Design the end cover for a robot joint 146 mm across, over its circuit board and a hand-release knob. It screws to three posts with M3 threads on an 80 mm circle, at 90°, 210° and 330° from the joint's side port. Taking the posts' ends as zero, the cover meets a soft gasket on a plane that slopes at 12°, from 15 mm below on the port side to 46 mm below opposite; a gasket lip stands 3 mm up inside the wall. The board, 104 mm across, lies 25 mm below. People brush against the joint, so nothing may catch, and it must keep out dust and splashes to IP54. Volume is 1200 a year.

At 1200 a year a moulded cover pays for its tool, and PC-ABS takes knocks and insulates. The wall is an even 2 mm so that it cools without sink marks, and the sides have 1° of draft.

The cover is 146 mm across at its lowest edge, flush with the joint, and narrows upward. Its top edge is rounded by 12 mm, since people touch it. The lower edge is cut on the gasket's 12° plane, and the wall stands outside the gasket's lip.

Three wells, 7.4 mm wide, bring the top down onto the posts. Their floors are 2 mm thick with 3.4 mm holes and lie 2.2 mm under the top, which hides a button head and a 0.5 mm sealing washer. The posts stop the cover, so the gasket's squeeze doesn't depend on how hard the screws are tightened.

CAD program (build123d, mm):

```python
"""Large cap. z = 0 is the joint's output face; the posts' ends, the brief's zero, lie at z = 199.6."""

import math
from dataclasses import dataclass
from typing import NamedTuple
from build123d import *

EDGE = 0.3  # broken edge
WASHER = 0.5  # sealing washer
PITCH = {2.5: 0.45, 3: 0.5, 4: 0.7, 5: 0.8, 6: 1, 8: 1.25, 10: 1.5}
CLEARANCE = {2.5: 2.9, 3: 3.4, 4: 4.5, 5: 5.5, 6: 6.6, 8: 9, 10: 11}
RIM_LOW = 4.5
CAP_WALL, CAP_DRAFT, CAP_WELL = 2, 1, 7.4
CAP_FIELD, CAP_FIELD_DEPTH = 50, 0.6  # the sunken round field in the wrist's caps
DRIVE_BOARD = 2
POST_ANGLES = (90, 210, 330)
NUT_Z = 0.5
NUT_THICK = 2.5
PRESSURE_PLATE, LINING, COLLAR = 1, 0.5, 1.4


class Gear(NamedTuple):
    """Strain wave cup set with a hollow wave generator"""
    size: int
    d: float
    width: float
    circle: float
    screw: int
    cup: float
    boss: float
    bore: float
    boss_circle: float
    lasting: int
    peak: int
    momentary: int  # in an emergency stop
    grams: tuple


class Roller(NamedTuple):
    """Bolted crossed roller bearing"""
    bore: int
    d: int
    width: int
    race: float
    count: int
    inner_circle: float
    outer_circle: float
    screw: int
    grams: tuple


class Motor(NamedTuple):
    """Frameless 48 V torque motor"""
    d: int
    stack: int
    coil: float
    gap: float
    bore: int
    rim: float
    slots: int
    torque: float
    amps: float
    grams: tuple


class Ball(NamedTuple):
    """Sealed thin section ball bearing"""
    bore: int
    d: int
    width: int
    grams: int


class Stack(NamedTuple):
    """Hollow shaft, brake, encoders and board"""
    name: str
    tube: int
    tube_foot: int
    tube_bore: int
    seal: tuple  # outer diameter, width
    support: Ball
    rear: Ball
    hub: tuple  # thread, across flats
    nut: tuple  # diameter, across flats
    disc: int  # the clutch's friction faces
    star: tuple  # tip radius, thickness, width of a tooth
    spring: tuple  # outer diameter, fitted height
    solenoid: tuple  # length, width, height
    bolt: tuple  # diameter, height of its axis, length of the release knob
    bolt_spring: float  # newtons
    ring: tuple  # outer radius of the output ring, both radii of the motor ring, thickness
    tracks: tuple  # pole pairs and pole width of the output ring, and of the motor ring
    posts: tuple  # circle radius, lower post, upper post
    board: float
    board_bore: float
    notch: float  # radius to which the wire notches reach


class Coupling(NamedTuple):
    """A skirt over a spigot, with a circle of radial countersunk screws and a dowel that clocks it."""
    r: float
    skirt: float
    wall: float
    depth: float
    screw: int
    length: int
    count: int
    dowel: int

    @property
    def fit(self):
        return self.r - self.skirt

    @property
    def bore(self):
        return self.fit - self.wall


@dataclass
class Module:
    """One size of joint. z runs along its axis from the output face to the cap; the port for the neighbour looks along +x."""
    name: str
    output: Coupling
    port: Coupling
    port_x: float
    port_z: float
    wall: float
    web: float
    band: float
    hub: float
    plate: float
    seam: float
    rim_slant: float
    cap_round: float
    gear: Gear
    roller: Roller
    motor: Motor
    front: Ball
    stack: Stack
    lengths: dict
    cam_screw: int
    spring: tuple  # thickness and free height of the brake's disc spring
    bush: float  # outer diameter of the grommet that grips the wires

    def __post_init__(self):
        self.r = self.output.r
        self.room = self.r - self.wall
        self.teeth = self.gear.size * 2.54 / 2  # pitch radius
        self.z_roller = self.output.depth + self.web
        self.z_hub = self.z_roller + self.roller.width
        self.z_cup = self.z_hub + self.hub
        self.z_spline = self.z_cup + self.gear.cup
        self.z_plate = self.z_spline + self.gear.width
        self.z_carrier = self.z_plate + self.plate
        self.z_stator = self.z_plate + self.front.width + 2 + self.motor.coil
        self.z_roof = self.z_stator + self.motor.stack + self.motor.coil + 1
        self.z_rear = self.z_roof + 1
        self.z_top = self.z_rear + self.stack.rear.width
        self.z_deck = self.z_top + (BRAKE_PLATE if self.stack is WRIST_STACK else 0)
        self.z_support = self.z_stator + self.motor.stack - 0.5 - self.stack.support.width
        self.z_spring = self.z_top + NUT_Z + NUT_THICK
        self.z_pressure = self.z_spring + self.stack.spring[1]
        self.z_star = self.z_pressure + PRESSURE_PLATE + LINING
        self.z_collar = self.z_star + self.stack.star[1] + LINING
        self.z_end = self.z_collar + COLLAR  # of rotor shaft and brake hub
        self.z_board = self.z_deck + self.stack.posts[1]
        self.z_well = self.z_board + DRIVE_BOARD + self.stack.posts[2]
        self.z_cap = self.z_well + CAP_WALL + WASHER + 1.7
        self.z_band = self.output.depth + 1.3
        self.collar = self.front.bore / 2 + 1.2
        self.cam_circle = (self.stack.seal[0] + self.front.bore) / 2
        self.lead_z = self.z_roof + 0.1 - self.motor.coil / 2


BRAKE_PLATE = 3
ARM_STACK = Stack("Arm", tube=25, tube_foot=22, tube_bore=20, seal=(38, 7), support=Ball(25, 37, 7, 22), rear=Ball(30, 42, 7, 26), hub=(35, 33), nut=(44, 41), disc=48,
                  star=(28, 3, 7.5), spring=(48, 1.2), solenoid=(18, 16, 12), bolt=(5, 7, 1.5), ring=(17.2, 21, 28, 2.5), tracks=((32, 1.5), (64, 1.28)),
                  bolt_spring=1.2, posts=(40, 15, 25), board=52, board_bore=6.5, notch=42)
WRIST_STACK = Stack("Wrist", tube=15, tube_foot=14, tube_bore=12, seal=(21, 3), support=Ball(15, 21, 4, 4), rear=Ball(20, 27, 4, 6), hub=(24, 22.5), nut=(30, 28), disc=34,
                    star=(21.6, 2, 6), spring=(33, 0.7), solenoid=(14, 11, 7), bolt=(3, 3.5, 0), ring=(14.5, 15, 22, 2), tracks=((32, 1.28), (32, 2)),
                    bolt_spring=0.35, posts=(32.5, 10, 15), board=36.5, board_bore=5, notch=30)
LARGE_FACE = Coupling(73, 5, 8, 13, 5, 12, 12, 4)
SMALL_FACE = Coupling(43, 3.5, 5.5, 8, 3, 8, 8, 3)
LARGE = Module("Large", LARGE_FACE, LARGE_FACE, port_x=76, port_z=106, wall=4.5, web=8, band=11, hub=14, plate=4, seam=180, rim_slant=12, cap_round=12,
               gear=Gear(40, 135, 17, 120, 6, 28.6, 64, 32, 50, 372, 568, 1080, (850, 340, 420)), roller=Roller(55, 120, 15, 85, 8, 65, 105, 5, (631, 369)),
               motor=Motor(100, 32, 6, 75, 62, 2.5, 24, 4.9, 20, (544, 355, 334)), front=Ball(65, 80, 7, 66), stack=ARM_STACK,
               lengths=dict(roller=18, output=35, cup=20, spline=35, cam=12, solenoid=8), cam_screw=4, spring=(0.7, 1.7), bush=17)
SMALL = Module("Small", SMALL_FACE, SMALL_FACE, port_x=44, port_z=62, wall=4, web=4, band=8, hub=7, plate=3, seam=106, rim_slant=17, cap_round=4,
               gear=Gear(20, 70, 7.5, 62, 3, 21.3, 32, 16, 24, 49, 82, 147, (130, 56, 70)), roller=Roller(20, 70, 12, 41.5, 6, 28, 57, 3, (205, 85)),
               motor=Motor(50, 14, 4, 35, 26, 1.6, 18, 0.42, 2.8, (69, 43, 49)), front=Ball(30, 37, 4, 8), stack=WRIST_STACK,
               lengths=dict(roller=14, output=20, cup=10, spline=20, cam=8, solenoid=5), cam_screw=2.5, spring=(0.4, 0.95), bush=11)
UP = (Align.CENTER, Align.CENTER, Align.MIN)
OVER = Rot(180, 0, 0)


class Holes(NamedTuple):
    """Like holes. Each place lies on the face, its z pointing out of it."""
    name: str
    places: list
    d: float
    depth: float
    kind: str = "drill"  # or tap, ream
    blind: bool = False
    counterbore: tuple = ()  # diameter, depth
    countersink: float = 0
    fine: float = 0  # pitch, if not coarse

    @property
    def pitch(self):
        return self.fine or PITCH[self.d]

    @property
    def drill(self):
        """Diameter and full depth of the drilled hole."""
        if self.kind == "tap":
            return round(self.d - self.pitch, 2), self.depth + 1.6 * self.pitch * self.blind
        if self.kind == "ream":
            return round(self.d) - 0.25, self.depth + 0.6 * self.blind
        return self.d, self.depth


def cut_holes(patterns):
    """Cuts hole patterns into the part that is being built."""
    for holes in patterns:
        d, depth = holes.drill
        corners = [(0, EDGE)]
        if holes.counterbore:
            wide, deep = holes.counterbore
            corners += [(wide / 2, EDGE), (wide / 2, -deep), (holes.d / 2, -deep)]
        elif holes.countersink:
            corners += [(holes.countersink / 2 + EDGE, EDGE), (holes.d / 2, (holes.d - holes.countersink) / 2)]
        else:
            corners += [(holes.d / 2, EDGE)]
        corners += [(holes.d / 2, -holes.depth)]
        if depth > holes.depth:
            corners += [(d / 2, -holes.depth), (d / 2, -depth)]
        corners += [(0, -depth - 0.3 * d * holes.blind)]
        tool = revolve(half_section(*corners), Axis.Z, mode=Mode.PRIVATE)
        with Locations(*holes.places):
            add(tool, mode=Mode.SUBTRACT)


def outline(plane, *corners):
    """A closed sketch. A third number at a corner is its chamfer, or its radius if negative."""
    with BuildSketch(plane) as sketch:
        Polygon(*[corner[:2] for corner in corners], align=None)
        for u, v, size in (corner for corner in corners if len(corner) == 3):
            vertex = sketch.vertices().sort_by_distance((u, v, 0))[0]
            chamfer(vertex, size) if size > 0 else fillet(vertex, -size)
    return sketch.sketch


def half_section(*corners):
    return outline(Plane.XZ, *corners)


def at_angles(r, z, angles, up=True):
    return [Rot(0, 0, angle) * Pos(r, 0, z) * (Location() if up else OVER) for angle in angles]


def cap_frame(j):
    """The slanted plane between rim and cap."""
    return Pos(j.r, 0, j.seam + RIM_LOW) * Rot(0, -j.rim_slant, 0)


def cap_radius(j, z):
    """The cap is flush with the shell at its lowest point, and narrows by its draft."""
    lowest = j.seam + RIM_LOW - 2 * j.r * math.tan(math.radians(j.rim_slant))
    return j.r - (z - lowest) * math.tan(math.radians(CAP_DRAFT))


def cap_body(j, inset):
    """The cap's outer form with its three screw wells, drawn in by inset."""
    low, top, floor = j.seam - j.r, j.z_cap - inset, j.z_well + CAP_WALL - inset
    with BuildPart() as body:
        revolve(half_section((0, low), (cap_radius(j, low) - inset, low), (cap_radius(j, top) - inset, top, inset - j.cap_round), (0, top)), Axis.Z)
        with Locations(*at_angles(j.stack.posts[0], floor, POST_ANGLES)):
            Cone(CAP_WELL / 2 + 0.8 * inset, CAP_WELL / 2 + 0.8 * inset + 0.3, 3, align=UP, mode=Mode.SUBTRACT)
        if j is SMALL:
            with Locations((0, 0, top - CAP_FIELD_DEPTH)):
                Cone(CAP_FIELD / 2 - 1.5, CAP_FIELD / 2, CAP_FIELD_DEPTH, align=UP, mode=Mode.SUBTRACT)
    return body.part


j = LARGE

with BuildPart() as cap:
    add(cap_body(j, 0))
    add(cap_body(j, CAP_WALL), mode=Mode.SUBTRACT)
    split(bisect_by=Plane(cap_frame(j)), keep=Keep.TOP)
    cut_holes([Holes("cap screws", at_angles(j.stack.posts[0], j.z_well + CAP_WALL, POST_ANGLES), CLEARANCE[3], CAP_WALL)])

result = cap.part
```
